Please design the soft stop that ends the closing stroke of a 20 mm air cylinder. It lives in the cylinder's rear cover, in a round seat 15 mm across and 1.5 deep, with an undercut 15.9 mm across and 0.8 high at the seat's floor. With the cover's inner face as datum, the piston must come to rest at +1.5 mm. The piston's face is flat, 19.85 mm across, with an 8 mm screw recess in its middle. Air for the next stroke enters outside the stop and has to get the piston moving from rest. At 7 bar the piston leans on it with 141 N, up to 180 times a minute, between -20 and 70 °C. It must not come loose. 20,000 are needed yearly.

TPU takes the repeated blows and is soft enough to snap into an undercut. At this volume it is injection moulded.

The ring is 15 mm outside, 10 inside and 3 high: half in the seat, half standing out to set the piston's rest position. The 10 mm bore clears the screw recess. A bead of 15.7 x 0.6 mm round the foot snaps into the undercut and holds the ring in place.

Four grooves, 2 mm wide and 0.5 deep, cross the working face. A flat face would seal against the piston, and air would start it on only the 137 mm² outside the ring. The grooves bring in the 79 mm² inside it as well. They leave about 78 mm² in contact, so 141 N presses with 1.8 MPa.

CAD program (CadQuery, mm):

```python
"""Rear bumper. Its foot is z = 0, on the seat's floor, 1.5 below the cover's inner face; Z points to the piston."""

import cadquery as cq

rear_bumper_d, rear_bumper_bore, rear_bumper_height = 15, 10, 3
bead_d = 15.7
bead_height = 0.6
vents, vent_width, vent_depth = 4, 2, 0.5


def ring(d, bore, height):
    return cq.Workplane("XY").circle(d / 2).circle(bore / 2).extrude(height)


def bumper(d, bore, height):
    blank = ring(d, bore, height)
    slots = (
        cq.Workplane("XY", origin=(0, 0, height))
        .polarArray((d + bore) / 4, 180 / vents, 360, vents)
        .rect(d - bore, vent_width)
        .extrude(-vent_depth)
    )
    return blank.cut(slots)


vented, bead = bumper(rear_bumper_d, rear_bumper_bore, rear_bumper_height), ring(bead_d, rear_bumper_bore, bead_height)

result = vented.union(bead)
```
